A cable conduit ends in a swivel elbow on top of our robot's outer arm, and the elbow needs something firm to screw into. The elbow's thread is M32 x 1.5, 13 mm long, under a Ø52 flange. Its axis is the datum.

A 4 mm steel bridge lies beneath, with its top 9 mm below the outside of the plastic roof. It has a Ø34 hole on the axis and four M4 threads at x = ±34, y = ±12. The flange must stay clear of the roof. The roof has to lift off past your part without its being unscrewed; the opening can be up to 100 x 75 mm. The only load is the conduit, which swivels as the arm moves. The part shows from outside on a white machine, in dry indoor air, and 400 are needed a year.

The part fills the height between bridge and elbow. A 10 mm plate puts the elbow's flange 1 mm above the roof, so the conduit's forces go into the steel bridge and not into the plastic. It also gives the M32 x 1.5 thread 10 mm, more than six turns. The last 3 mm of the elbow's thread end in the bridge's hole.

The plate is 92 x 68 mm with 20 mm corners. It fits within the roof's opening, so the roof lifts off over it. It is laser cut from 5052, then tapped and painted white.

Four M4 screws hold it, outside the Ø52 flange. The pair at x = -34 has plain 4.5 mm holes and the pair at x = 34 is countersunk. Aluminium takes a clean thread at this size and doesn't rust where the paint is masked.

CAD program (build123d, mm):

```python
"""Port plate. Takes the conduit's swivel elbow on the outer arm."""

from build123d import *

CLEARANCE = {3: 3.4, 4: 4.5, 5: 5.5, 6: 6.6, 8: 9}
SUNK_HEAD = 2.24  # ISO 10642, times the thread


def both_sides(*points):
    """Each point and its twin across the middle plane."""
    return [(x, side * y) for x, y in points for side in (-1, 1)]


PORT_THREAD = 32
PORT_PLATE = (92, 68)
PORT_PLATE_T = 10
PORT_CORNER = 20
PORT_SCREWS, PORT_SUNK_SCREWS = both_sides((-34, 12)), both_sides((34, 12))  # the second pair is countersunk
UP = Rot(0, 0, 0)


def spots(points, z, way=UP):
    """Places on a level face that looks up or down."""
    return [Pos(x, y, z) * way for x, y in points]


def half_section(*points):
    """A sketch of (radius, z) points, to revolve about z."""
    with BuildSketch(Plane.XZ) as sketch:
        with BuildLine():
            Polyline(*points, close=True)
        make_face()
    return sketch.sketch


def turned(*points):
    with BuildPart() as part:
        revolve(half_section(*points), Axis.Z)
    return part.part


def sink(places, *steps):
    """Cuts a hole of (radius, depth) steps at each place."""
    tool = turned((0, 0), *[(r, -depth) for r, depth in steps], *([(0, -steps[-1][1])] if steps[-1][0] else []))
    with Locations(*places):
        add(tool, mode=Mode.SUBTRACT)


def plain_holes(places, d, depth):
    sink(places, (d / 2, 0), (d / 2, depth))


def countersinks(places, size, depth):
    r, hole = SUNK_HEAD * size / 2, CLEARANCE[size] / 2
    sink(places, (r, 0), (hole, r - hole), (hole, depth))


with BuildPart() as part:
    with BuildSketch():
        RectangleRounded(*PORT_PLATE, PORT_CORNER)
    extrude(amount=PORT_PLATE_T)
    plain_holes(spots([(0, 0)], PORT_PLATE_T), PORT_THREAD, PORT_PLATE_T)
    plain_holes(spots(PORT_SCREWS, PORT_PLATE_T), CLEARANCE[4], PORT_PLATE_T)
    countersinks(spots(PORT_SUNK_SCREWS, PORT_PLATE_T), 4, PORT_PLATE_T)

result = part.part
```
